This piece closes the lower end of an air cylinder in a robot tool changer and carries the lock spring. Datum: the joint with the cylinder body, 4 mm above the adapter that backs the cover.

- Above: a Ø40 bore. The piston, coming down, must stop 2 mm above the datum.
- Seal: an O-ring 43 × 1.5 against the body's face.
- Spring: Ø14 outside, on the axis, its lower end 12 mm below the datum, pressing with up to 174 N.
- Below: the adapter's Ø31.5 bore, free for 20 mm.
- Passing through: four M5 screws on radius 33.5 at -69° and every 90°, and a 4 mm dowel on radius 33.5 at 90°.
- Own screws: four countersunk M3 on radius 26, at -114° and every 90°, flush below.

Air is at 6 bar. Outside diameter up to 82 mm. Yearly need: five.

Three jobs share one axis here: closing the cylinder, centring the changer and seating the spring. One turned piece of aluminium 6061-T6, worked from both sides and hard anodised, keeps them in line.

The flange is Ø80 × 4. It can be thin because the adapter backs it against the air's push, 1,660 mm² × 0.6 MPa = 1.0 kN. A Ø39.96 spigot rises 2 mm into the cylinder and is the piston's stop.

Below, a Ø31.46 pilot fits the adapter's bore with 0.04 mm of play. It holds a Ø15 spring pocket with a 2.5 mm floor, so the spring's length needs no extra height in the changer.

The seal groove is 1.15 deep, which squeezes the 1.5 mm cord by 23%.

The part in build123d (millimetres):

```python
"""Changer cover. z = 0 is the flange's lower face, on the adapter; the datum, the joint with the cylinder body, is at z = 4."""

from math import cos, hypot, radians, sin, tan
from build123d import *

FIT = 0.04  # play of a pilot or a running fit, off the shaft
CLEAR = {1.6: 1.8, 3: 3.4, 4: 4.5, 5: 5.5, 6: 6.6, 8: 9}
ADAPTER_BORE = 31.5
CHANGER_D = 80
COVER_H = 4
GUIDE_ANGLE = -114
BOLT_R = 33.5
BOLT_ANGLE = GUIDE_ANGLE + 45
BORE_D = 40
SPIGOT_H = 2
COVER_GROOVE = (22, 2, 1.15)
CLOCK_D = 4
CLOCK_ANGLE = 90
COVER_SCREW_R = 26
COVER_SINK = 6.9
LOCK_SPRING = dict(wire=2, outer=14, active_coils=10, free_length=48, fitted_length=36, shot_peened=True)
SPRING_ROOM, SPRING_SINK, SPRING_WEB = LOCK_SPRING["outer"] + 1, 8, 2.5  # its seat reaches down into the cover's pilot
COVER_OUT = [(ADAPTER_BORE - FIT, -SPRING_SINK - SPRING_WEB, 1), (ADAPTER_BORE - FIT, 0), (CHANGER_D, 0, 0.3), (CHANGER_D, COVER_H, 0.3),
             (BORE_D - FIT, COVER_H), (BORE_D - FIT, COVER_H + SPIGOT_H, 0.5)]
COVER_IN = [(SPRING_ROOM, -SPRING_SINK), (SPRING_ROOM, COVER_H + SPIGOT_H, 0.5)]
DOWN = (Align.CENTER, Align.CENTER, Align.MAX)


def corners(contour, bore=False):
    """A contour's points (diameter, z), with its chamfers worked out."""
    points = []
    for k, (d, z, *edge) in enumerate(contour):
        if not edge:
            points.append((d, z))
            continue
        for n in (k - 1, k + 1):
            if 0 <= n < len(contour):
                share = edge[0] / hypot((contour[n][0] - d) / 2, contour[n][1] - z)
                points.append((d + (contour[n][0] - d) * share, z + (contour[n][1] - z) * share))
            else:
                points.append((d + edge[0] * (2 if bore else -2), z))
    return points


def half_section(contour, bore=False):
    points = [(d / 2, z) for d, z in corners(contour, bore)]
    with BuildSketch(Plane.XZ) as section:
        Polygon((0, points[0][1]), *points, (0, points[-1][1]), align=None)
    return section.sketch


def bore_section(contour):
    return half_section(contour, bore=True)


def groove_section(d1, z1, z2, d2=100):
    with BuildSketch(Plane.XZ) as section:
        with Locations(((d1 + d2) / 4, (z1 + z2) / 2)):
            Rectangle(abs(d2 - d1) / 2, z2 - z1)
    return section.sketch


def polar(r, angle):
    return r * cos(radians(angle)), r * sin(radians(angle))


def circle_of(r, start=0, count=4):
    return [polar(r, start + k * 360 / count) for k in range(count)]


def from_below(points, z):
    return [Pos(x, y, z) * Rot(180, 0, 0) for x, y in points]


def hole(d, depth, point=False):
    Cylinder(d / 2, depth, align=DOWN, mode=Mode.SUBTRACT)
    if point:
        with Locations((0, 0, -depth)):
            Cone(0, d / 2, d / 2 / tan(radians(70)), align=DOWN, mode=Mode.SUBTRACT)


with BuildPart() as cover:
    revolve(half_section(COVER_OUT), Axis.Z)
    revolve(bore_section(COVER_IN), Axis.Z, mode=Mode.SUBTRACT)
    with Locations(*from_below(circle_of(BOLT_R, BOLT_ANGLE), 0)):
        hole(CLEAR[5], COVER_H)
    with Locations(*from_below([polar(BOLT_R, CLOCK_ANGLE)], 0)):
        hole(CLOCK_D + 0.3, COVER_H)
    with Locations(*from_below(circle_of(COVER_SCREW_R, GUIDE_ANGLE), 0)):
        hole(CLEAR[3], COVER_H)
        Cone(0, COVER_SINK / 2, COVER_SINK / 2, align=DOWN, mode=Mode.SUBTRACT)
    r, width, depth = COVER_GROOVE
    revolve(groove_section(2 * r - width, COVER_H - depth, COVER_H, 2 * r + width), Axis.Z, mode=Mode.SUBTRACT)

result = cover.part
```
